Between a robot's flat base plate and a floating suction pad, this seal closes the vacuum chamber while the pad moves. The pad's frame is 198 x 160 mm with 24 mm corners and a rim 20 mm wide, and it lies 6.5 mm from the base plate, a gap that varies from 3.5 to 10.5 mm; all the room up to 20 mm inside the frame's edge is free. The chamber runs at 6.6 kPa below the air outside, at times 12 kPa, and the pad touches the facade along a line 10 mm inside its edge. Springs press the pad to the facade, with only 6 N left at the widest gap, and the vacuum must never overcome them; 1200 seals are needed a year for wet outdoor work.

A sliding seal would add friction to a pad held by a few newtons, so I use a rolling bellows: a U-shaped ring of 0.6 mm silicone, 6.5 mm high, open to the outside. The fold points into the chamber, so the vacuum keeps it taut.

The place of the fold settles the force. It begins 12.5 mm from the edge, 2.5 mm inside the contact line. Over a 612 mm perimeter at 6.6 kPa this presses the pad down with 2.5 x 612 x 0.0066 = 10 N. The outer 9 mm of both flanges are for bonding; the rest unrolls as the gap opens. At 10.5 mm the fold has moved about 0.6 mm outside the contact line and lifts with 0.6 x 612 x 0.012 = 4.4 N at full vacuum, less than the springs' 6 N.

It is pressed between two mould halves, with two slides for the hollow.

The model, in build123d:

```python
"""Pad gasket."""

from build123d import *

RAIL_BOTTOM = 24
BASE_T = 3
BASE_Z = RAIL_BOTTOM - BASE_T
PAD_SIZE = (198, 160)
PAD_CORNER = 24
SKIN_T = 0.5
CUSHION_T = 12
PAD_FRAME_T = 2
PAD_FRAME_Z = SKIN_T + CUSHION_T
PAD_GAP = BASE_Z - PAD_FRAME_Z - PAD_FRAME_T
GASKET_T, GASKET_FOLD = 0.6, 12.5  # a rolling bellows; its fold begins 2.5 inside the line where the pad touches the facade, so the vacuum cannot overcome the springs of a pad that has dropped


def outline(points):
    """A closed outline through points (u, v); a third number rounds that corner."""
    with BuildSketch(mode=Mode.PRIVATE) as sketch:
        corners = [p[:2] for p in points]
        turn = sum(a[0] * b[1] - b[0] * a[1] for a, b in zip(corners, corners[1:] + corners[:1]))
        Polygon(*(corners if turn > 0 else corners[::-1]), align=None)
        for u, v, radius in (p for p in points if len(p) == 3 and p[2] > 0):
            fillet(sketch.vertices().sort_by_distance((u, v, 0))[0], radius)
    return sketch.sketch


def across(axis, at):
    """The sketch plane square to an axis; its coordinates are the other two, in the order x, y, z."""
    return {"x": Plane.YZ.offset(at), "y": Plane.XZ.offset(-at), "z": Plane.XY.offset(at)}[axis]


def pad(sketch, axis, start, end, mode=Mode.ADD):
    """Extrudes a sketch, or an outline's points, along an axis from start to end."""
    sketch = outline(sketch) if isinstance(sketch, list) else sketch
    way = {"x": (1, 0, 0), "y": (0, 1, 0), "z": (0, 0, 1)}[axis]
    return extrude(across(axis, min(start, end)) * sketch, amount=abs(end - start), dir=way, mode=mode)


def oblongs(length, width, radius=0, spots=((0, 0),)):
    with BuildSketch(mode=Mode.PRIVATE) as sketch:
        with Locations(*spots):
            RectangleRounded(length, width, radius) if radius else Rectangle(length, width)
    return sketch.sketch


def pad_plan(by):
    """The pad's outline, moved inward."""
    return oblongs(PAD_SIZE[0] - 2 * by, PAD_SIZE[1] - 2 * by, PAD_CORNER - by)


def bellows_room(wall):
    """A ring with a round inner edge: the bellows with its hollow, or, less a wall, the hollow alone."""
    depth = PAD_GAP - 2 * wall
    with BuildPart() as ring:
        pad(pad_plan(-wall) - pad_plan(GASKET_FOLD + depth / 2), "z", wall, wall + depth)
        fillet([edge for face in ring.faces().filter_by(Axis.Z) for edge in face.inner_wires()[0].edges()], depth / 2 - 0.1)
    return ring.part


# The outer 9 of its flanges are bonded to the base plate and to the pad's frame; the rest unrolls as the pad drops. The fold points into the chamber, so the vacuum keeps it taut.
with BuildPart() as gasket:
    add(bellows_room(0))
    add(bellows_room(GASKET_T), mode=Mode.SUBTRACT)

result = gasket.part
```
